Behind each end of the lift carriage's plate we need a striker for the end buffer. The upper one also holds the two counterweight ropes, and I want one part for both ends.

Datum: the plate's rear face and the column's middle plane; y to the far side. Two M12 screws come through the plate at y ±24 and reach 14 mm into your part. The rack runs through its place, from y 0 to 29, with its front 19 mm behind the plate. Its seat's shoulder, next to it up to y 35, comes to 44 mm. Guide blocks leave 126 mm of width between them.

The buffer is 45 across, centred at y −12, 33 behind the plate, and pushes along the travel with up to 27 kN. The rope studs are M8, at y ±46, 15 behind the plate, with nuts on both sides, and share 1.1 kN. 120 a year.

27 kN arrives 33 mm behind the plate and tries to tip the part off it. Over the 15 mm from screw to tipping edge that is 27 × 33 / 15 = 59 kN of pull. The screw nearer the buffer takes three quarters, about 45 kN, so its thread wants better steel than S235.

I use C45 flat bar, sawn to 122 × 40 × 30 mm, notched, drilled and blackened. The width leaves 2 mm to each guide block. The 40 mm depth puts solid metal behind the buffer's middle and ends 4 mm before the seat's shoulder.

The notch clears the rack by 3 mm on three sides and leaves a bridge 16 mm thick. One M12 thread goes through that bridge; the other is blind, 18 deep, in full material. Two 9 mm holes take the rope studs. At the lower end they stay empty, the price of having one part.

The part in FreeCAD (millimetres):

```python
"""Carriage lug."""

import math
import FreeCAD as App
import Part
from FreeCAD import Vector

PITCH = {3: 0.5, 4: 0.7, 5: 0.8, 6: 1, 8: 1.25, 10: 1.5, 12: 1.75, 14: 2, 16: 2, 20: 2.5}
CLEARANCE = {3: 3.4, 4: 4.5, 5: 5.5, 6: 6.6, 8: 9, 10: 11, 12: 13.5, 16: 17}
LIFT_PINION_MODULE = 3
RACK = 29
RACK_Y = 3
LUG, LUG_H, LUG_W, LUG_SCREW_Y, LUG_BRIDGE, LUG_GAP = 40, 30, 122, 24, 16, 3  # each bridges the rack
ROPE_Y = 46
ROPE_OUT = 15
REAR = Vector(1, 0, 0)
UP = Vector(0, 0, 1)


def tap_drill(size, depth):
    """The core hole under a blind thread: diameter and depth."""
    pitch = PITCH[size]
    return math.ceil(round(10 * (size - pitch), 6)) / 10, depth + 3 * pitch


RACK_SEAT_Y = RACK / 2 - LIFT_PINION_MODULE
LUG_NOTCH_Y, LUG_NOTCH_W = RACK_Y + RACK_SEAT_Y, RACK + 2 * LUG_GAP


def make_carriage_lug():
    """One at each end of the plate meets a buffer; the upper one also takes both ropes."""
    lug = Part.makeBox(LUG_H, LUG_W, LUG, Vector(-LUG_H / 2, -LUG_W / 2, 0))
    notch = Part.makeBox(LUG_H, LUG_NOTCH_W, LUG,
                         Vector(-LUG_H / 2, LUG_NOTCH_Y - LUG_NOTCH_W / 2, LUG_BRIDGE))
    lug = lug.cut(notch)

    # M12 from below: one blind, one through the bridge
    core, depth = tap_drill(12, 18)
    blind = Vector(0, -LUG_SCREW_Y, 0)
    lug = lug.cut(Part.makeCylinder(12 / 2, 18, blind, UP))
    lug = lug.cut(Part.makeCylinder(core / 2, depth, blind, UP))
    lug = lug.cut(Part.makeCylinder(12 / 2, LUG_BRIDGE, Vector(0, LUG_SCREW_Y, 0), UP))

    # Rope holes
    for y in (-ROPE_Y, ROPE_Y):
        lug = lug.cut(Part.makeCylinder(CLEARANCE[8] / 2, LUG_H, Vector(-LUG_H / 2, y, ROPE_OUT), REAR))
    return lug.removeSplitter()


result = make_carriage_lug()
Part.show(result)
```
